Inside an oil-filled transformer, the middle phase's lead bar rises in line with the centre limb, but its bushing stands 120 mm to the right, and this part carries 2200 A across, or 37 kA for 2 s in a fault. The lead bar's lap bears on its front face, centred on the limb's axis, and a flexible's lap on its rear face, centred 120 mm to the right at the same height; both laps are 80 mm square with four M12 bolts on 40 x 40 mm. Between them, from 51 to 71 mm right of the axis, a wooden cleat with a closed window 12 mm deep and 83 mm high, its corners rounded to a radius of 3 mm, must hold the part against fault forces, and the part has to be slid in endwise; the oil reaches 100 °C, and 200 are needed a year.

Both laps are at one height and on opposite faces of the same plane, so a straight flat bar joins them. Without a bend it also slides through the closed window.

Copper plate 80 x 9.53 has 762 mm², or 2200 / 762 = 2.9 A/mm² between the laps. The fault raises that to 48.5 A/mm² and heats the bar by 2.3e-8 x (48.5e6)² x 2 / 3.45e6 = 31 K. In the window the section has 1.2 of room at each face and 1.5 at each edge, but its square corners meet the window's rounded ones after 0.8 front and back, or 0.9 up and down, so the cleat catches it soon in every direction.

A length of 200 covers both laps fully: 40 beyond the centre of each, with 120 between. Eight holes of 13.5 take the M12 bolts with some play for the bars' positions.

The model, in CadQuery:

```python
"""Link V, laid flat with its front face on z = 0; the limb's axis is at x = 0, and the bushing lies toward +x."""

import cadquery as cq

CLEAR = {4: 4.5, 6: 6.6, 8: 9, 10: 11, 12: 13.5, 16: 17.5}
LV_XS = (-360, -120, 120, 360)
LIMB_PITCH = 400
LIMB_XS = (-LIMB_PITCH, 0, LIMB_PITCH)
BAR_W = 80
BAR_T = 9.53
LAP_HOLES = 40


def corners(length, width):
    return [(sx * length / 2, sy * width / 2) for sx in (-1, 1) for sy in (-1, 1)]


laps = [0, LV_XS[2] - LIMB_XS[1]]
reach = ()

ends = [*reach, min(laps) - BAR_W / 2, max(laps) + BAR_W / 2]
bar = (
    cq.Workplane("XY")
    .moveTo((min(ends) + max(ends)) / 2, 0)
    .rect(max(ends) - min(ends), BAR_W)
    .pushPoints(sorted({(lap + x, y) for lap in laps for x, y in corners(LAP_HOLES, LAP_HOLES)}))
    .circle(CLEAR[12] / 2)
    .extrude(BAR_T)
)

result = bar
```
